Two slender braces, one forward and one aft, stop each landing leg of a drone from tipping along the aircraft. This is the long member of one brace.

- It joins two cast aluminium end fittings with shanks 5.5 mm in diameter. Their sockets face each other on one line, are 16 mm deep, and have their floors 154.3 mm apart. They will be drilled to suit.
- Pull: 290 N when the aircraft lands on one end.
- Push may be left to the opposite brace, which then pulls.
- It hangs in the open near a camera, so it should be thin and not shine.
- Wet grass and grit.
- 4,000 pieces a year.

Since the brace has only to pull, a straight piece of drawn wire is enough. At 2.5 mm diameter, 290 N makes 290 / 4.9 = 59 MPa, far below what 304 bears. As a strut it would bow at about 155 N, and the brief lets the opposite brace take over there.

The diameter also suits the joint. A hole for 2.5 mm leaves almost 1.5 mm of wall in the shank. Glued over some 15 mm at each end, the bond carries 290 / (π × 2.5 × 15) = 2.5 MPa, so the rod needs no thread and no flattened ends.

I cut it to 153 mm. That is 1.3 mm short of the floors, so the fittings can be set to their right distance in a jig while the glue is wet. The rods are tumbled to take off the burr and blackened against glare.

CAD program (FreeCAD, mm):

```python
"""Brace rod."""

import math
import FreeCAD as App
import Part
from FreeCAD import Vector

LEG_OFFSET = 4
COLLAR_Z = -106
COLLAR_T = 8
COLLAR_LUG = 20
ANCHOR_Y = 135
EYE_W = 6
EYE_OFFSET = 5
ROD_D = 2.5
ROD_SEAT = 2
BRACE_ACROSS = math.hypot(LEG_OFFSET - COLLAR_LUG, COLLAR_Z) - 2 * EYE_OFFSET
BRACE_ALONG = ANCHOR_Y - COLLAR_T / 2 - EYE_W - 0.1
ROD_L = round(math.hypot(BRACE_ACROSS, BRACE_ALONG) - 2 * ROD_SEAT - 1)

d = ROD_D
length = ROD_L

piece = Part.makeCylinder(d / 2, length)

result = piece
Part.show(result)
```
